A servo rotor carries two rows of eight arc magnets, bonded to a steel core. Something must set their pitch while the adhesive cures, and stay there: 6,000 a year.

Datum: the core's middle and its axis. The core is 67 mm in diameter, with a collar 68 mm across and 2 mm wide at the middle. A row starts at each side of the collar. Every magnet covers 40° of its 45° pitch, has radial edges, and reaches 36.15 mm radius at those edges. One row is turned 7.5° from the other. Leave about 0.05 mm for adhesive at each magnet edge.

The piece slides on from one end of the core. The stator's bore is 78 mm. The rotor turns at up to 3000 rpm and may reach 120 °C. The piece must not conduct magnetic flux.

One moulding can hold both the pitch and the 7.5° between the rows, so neither depends on the fitter. Glass-filled PBT is non-magnetic, holds its size at 120 °C and moulds cleanly in thin fingers.

The body is a ring 2 mm wide, as wide as the collar, with 0.3 mm of play on its diameter. Its 72.5 mm outside leaves 2.75 mm to the stator. Eight fingers, 6 mm long, reach into each row. They fill the 5° between magnets less the adhesive, about 2.9 mm wide at the root. I end them at 36.15 mm radius, level with the magnet edges.

The fingers start at 34.25 mm radius. That clears the collar's 34 mm radius, so the ring slides over it from either end. They locate only the first 6 mm of each 37 mm magnet, which is enough to set its place. A slight taper frees them from the mould.

The part in CadQuery (millimetres):

```python
"""Magnet spacer. A ring on the core's collar. Its fingers stand between the magnets, and set the pitch of each row and the skew between them."""

from math import asin, cos, degrees, radians, sin, tan
import cadquery as cq

GLUE_LINE = 0.05
POLES = 8
SKEW = 7.5
CORE_D = 67
COLLAR_W = 2
COLLAR_H = 0.5
MAGNET_ARC = 40
SPACER_D, SPACER_PLAY, FINGER_L = 72.5, 0.3, 6


def polar(radius, angle):
    return radius * cos(radians(angle)), radius * sin(radians(angle))


def sector(plane, r0, r1, arc, inset=0):
    """Part of a ring, about +x, with all its sides moved in by the inset."""
    r0, r1 = r0 + inset, r1 - inset
    a0, a1 = (arc / 2 - degrees(asin(inset / r)) for r in (r0, r1))
    return (
        plane.moveTo(*polar(r0, -a0))
        .lineTo(*polar(r1, -a1))
        .threePointArc((r1, 0), polar(r1, a1))
        .lineTo(*polar(r0, a0))
        .threePointArc((r0, 0), polar(r0, -a0))
        .close()
    )


inside, outside, step = (CORE_D + SPACER_PLAY) / 2 + COLLAR_H, SPACER_D / 2, 360 / POLES
size = inside + 0.1, outside - 0.1, step - MAGNET_ARC - 2 * degrees(GLUE_LINE / inside)
root = sector(cq.Workplane("XY", origin=(0, 0, COLLAR_W / 2)), *size)
tip = sector(
    cq.Workplane("XY", origin=(0, 0, COLLAR_W / 2 + FINGER_L)),
    *size,
    inset=FINGER_L * tan(radians(0.7)),
)
finger = cq.Workplane(obj=cq.Solid.makeLoft([root.val(), tip.val()], True))

spacer = (
    cq.Workplane("XY")
    .workplane(offset=-COLLAR_W / 2)
    .circle(outside)
    .circle(inside)
    .extrude(COLLAR_W)
)
for row, turn in ((finger, 0), (finger.mirror("XY"), SKEW)):
    for i in range(POLES):
        spacer = spacer.union(row.rotate((0, 0, 0), (0, 0, 1), step / 2 + turn + i * step))

result = spacer
```
